Each of a cooker's two removable rings is lifted by a handle split along a flat seam, and this is the upper half, a million a year. From the ring's centre at seam height, front at −y, the ring's wall has a radius of 54.5 mm and two metal tabs, 9 mm wide and 3 mm thick, centred on the seam, with 5 mm holes at x ±19.5, y −57. Screws of 2.2 × 6.5 mm come up from the lower half. A hot lid lies 11.5 mm above the seam out to radius 71, and a lever sweeps past at 119 mm from the point (−62, 0). The ring can reach about 160 °C, fingers must be kept off it, and the handle takes 50 N down at y −77.

Bare fingers hold this next to a ring at 160 °C, so it is phenolic, compression-moulded with a flat parting at the seam.

Pockets 1.5 mm deep take half of each tab's thickness. In them stand 4.7 mm pegs that pass through the tabs' holes and take the screws, so the pegs locate the handle and the screws only close it.

The grip reaches radius 84 and is 52 mm wide and 5 mm thick, hollowed to a 2.5 mm skin. A slot across it, 6 mm wide, narrows the path for heat. A guard 10 mm high, 1 mm clear of the ring, keeps fingers away and still passes 1.5 mm under the lid. The front corners are rounded to 4 mm, which leaves about 1 mm to the sweeping lever.

Under 50 N the strips beside the slot bend at about 14 MPa even if the two halves do not help each other, which moulded phenolic carries.

CAD program (OpenSCAD, mm):

```openscad
// Handle top.

$fn = 96;

DRAFT = 1;
CORE_DRAFT = 2;
WALL = 2.5;
GRIP_HALF = 26;
GRIP_R = 84;
GRIP_T = 5;
GUARD = [55.5, 60];
GUARD_H = 10;
GRIP_SLOT = [63.5, 69.5, 17];
GRIP_LINES = [[76, 77, 20.5], [80, 81.5, 22]];
TABS = [[-19.5, -57], [19.5, -57]];
TAB_W = 9;
TAB_T = 3;
PEG_HOLE = 5;

r0 = GUARD[0];
r1 = GUARD[1];
pocket = TAB_T / 2;

eps = 0.01;
ARC_STEPS = 16;    // along half of a sector's long arcs
ROUND_STEPS = 12;  // around a fillet

function slope(degrees) = tan(degrees);

function arc(centre, r, a0, a1) =
    r > 0
        ? [for (i = [0:ROUND_STEPS])
            let (a = a0 + (a1 - a0) * i / ROUND_STEPS)
            centre + r * [cos(a), sin(a)]]
        : [centre];

// The front of a ring, between parallel sides, moved in by inset.
// fillet holds the radii of the inner and the outer corners.
function sector(r0, r1, half, fillet = [0, 0], inset = 0) =
    let (
        f0 = fillet[0] > 0 ? fillet[0] - inset : 0,
        f1 = fillet[1] > 0 ? fillet[1] - inset : 0,
        inner = r0 + inset,
        outer = r1 - inset,
        side = half - inset,
        a0 = -acos((side - f0) / (inner + f0)),
        a1 = -acos((side - f1) / (outer - f1)),
        right = concat(
            [for (i = [0:ARC_STEPS - 1])
                let (a = -90 + (a1 + 90) * i / ARC_STEPS)
                outer * [cos(a), sin(a)]],
            arc((outer - f1) * [cos(a1), sin(a1)], f1, a1, 0),
            arc((inner + f0) * [cos(a0), sin(a0)], f0, 0, a0 + 180),
            [for (i = [1:ARC_STEPS])
                let (a = a0 + (-90 - a0) * i / ARC_STEPS)
                inner * [cos(a), sin(a)]]
        )
    )
    concat(right, [for (i = [len(right) - 2:-1:1]) [-right[i][0], right[i][1]]]);

// Fillet between a drafted wall and a flat top at z, from the wall up,
// as [distance in from the sharp edge, height].
function rounding(z, r, angle) =
    [for (i = [0:ROUND_STEPS])
        let (a = angle + (90 - angle) * i / ROUND_STEPS)
        [r * tan(45 - angle / 2) - r * cos(a), z - r + r * sin(a)]];

// A sector skinned through layers of [inset, z], from the bottom up.
module layered(s, layers, fillet = [0, 0]) {
    rings = [for (l = layers) sector(s[0], s[1], s[2], fillet, l[0])];
    n = len(rings[0]);
    top = len(layers) - 1;
    polyhedron(
        points = [for (k = [0:top]) for (p = rings[k]) [p[0], p[1], layers[k][1]]],
        faces = concat(
            [[for (i = [0:n - 1]) i]],
            [[for (i = [n - 1:-1:0]) top * n + i]],
            [for (k = [0:top - 1]) for (i = [0:n - 1])
                [k * n + i, (k + 1) * n + i, (k + 1) * n + (i + 1) % n]],
            [for (k = [0:top - 1]) for (i = [0:n - 1])
                [k * n + i, (k + 1) * n + (i + 1) % n, k * n + (i + 1) % n]]
        ),
        convexity = 4
    );
}

// The sector at z0, extruded up to z1 and narrowing on the way.
module drafted(s, z0, z1, angle = DRAFT, fillet = [0, 0]) {
    layered(s, [[0, z0], [(z1 - z0) * slope(angle), z1]], fillet);
}

// Round bosses or holes, d across at z1 and wider toward z0.
module posts(places, d, z0, z1, angle = DRAFT) {
    wide = d / 2 + abs(z1 - z0) * slope(angle);
    for (p = places)
        translate([p[0], p[1], min(z0, z1)])
            cylinder(
                h = abs(z1 - z0),
                r1 = z0 < z1 ? wide : d / 2,
                r2 = z0 < z1 ? d / 2 : wide
            );
}

// finger guard
module outline() {
    side = GRIP_HALF - (GUARD_H + 0.2) * slope(CORE_DRAFT);
    right = concat(
        [[GRIP_HALF + slope(CORE_DRAFT), -1]],
        [for (p = rounding(GUARD_H + 0.2, 3, CORE_DRAFT)) [side - p[0], p[1]]]
    );
    rotate([90, 0, 0])
        linear_extrude(height = GRIP_R)
            polygon(concat(
                right,
                [for (i = [len(right) - 1:-1:0]) [-right[i][0], right[i][1]]]
            ));
}

module guard() {
    inner = rounding(GUARD_H, 1, CORE_DRAFT);
    outer = rounding(GUARD_H, 1, atan(0.4 / (GUARD_H - GRIP_T - 0.8)));
    intersection() {
        rotate([0, 0, 240])
            rotate_extrude(angle = 60, $fn = 360)
                polygon(concat(
                    [[r0, 0]],
                    [for (p = inner) [r0 + GUARD_H * slope(CORE_DRAFT) + p[0], p[1]]],
                    [for (i = [ROUND_STEPS:-1:0]) [r1 - outer[i][0], outer[i][1]]],
                    [
                        [r1 + 0.4, GRIP_T + 0.8],
                        [r1 + 2, GRIP_T],
                        [r1 + 2, 0]
                    ]
                ));
        outline();
    }
}

module slot() {
    // the slot's mouth
    mouth = [for (p = rounding(GRIP_T, 1, CORE_DRAFT)) [slope(CORE_DRAFT) - p[0], p[1]]];
    layered(
        GRIP_SLOT,
        concat(
            [[(GRIP_T + 1 + eps) * slope(CORE_DRAFT), -eps]],
            mouth,
            [[mouth[ROUND_STEPS][0], GRIP_T + eps]]
        ),
        [1.5, 1.5]
    );
}

// The plate's inner edge lies inside the guard.
module plate() {
    difference() {
        layered(
            [(r0 + r1) / 2, GRIP_R, GRIP_HALF],
            concat(
                [[0, 0]],
                [for (p = rounding(GRIP_T, 2, CORE_DRAFT))
                    [GRIP_T * slope(CORE_DRAFT) + p[0], p[1]]]
            ),
            [0, 4]
        );
        slot();
    }
}

// Pockets for the ring's tabs, and a hollow that keeps the handle cool.
module tab_pads() {
    r = TAB_W / 2;
    dx = (TAB_W + 0.3) / 2 - r;
    dy = (TAB_W + 10.3) / 2 - r;
    for (p = TABS)
        translate([p[0], p[1] + 5, -eps])
            hull()
                for (x = [-dx, dx], y = [-dy, dy])
                    translate([x, y, 0])
                        cylinder(h = pocket + eps, r1 = r, r2 = r - pocket * slope(DRAFT));
}

module hollow() {
    drafted(
        [GRIP_SLOT[1] + WALL, GRIP_R - WALL, GRIP_HALF - WALL],
        -eps, GRIP_T - WALL, CORE_DRAFT, [2, 2]
    );
}

module half() {
    difference() {
        union() {
            plate();
            guard();
        }
        tab_pads();
        hollow();
    }
    for (line = GRIP_LINES)
        drafted(line, GRIP_T - eps, GRIP_T + 0.4, 20);
}

difference() {
    union() {
        half();
        posts(TABS, PEG_HOLE - 0.3, pocket + eps, -pocket);
    }
    posts(TABS, 1.85, -pocket - eps, 4, 0.5);
}
```
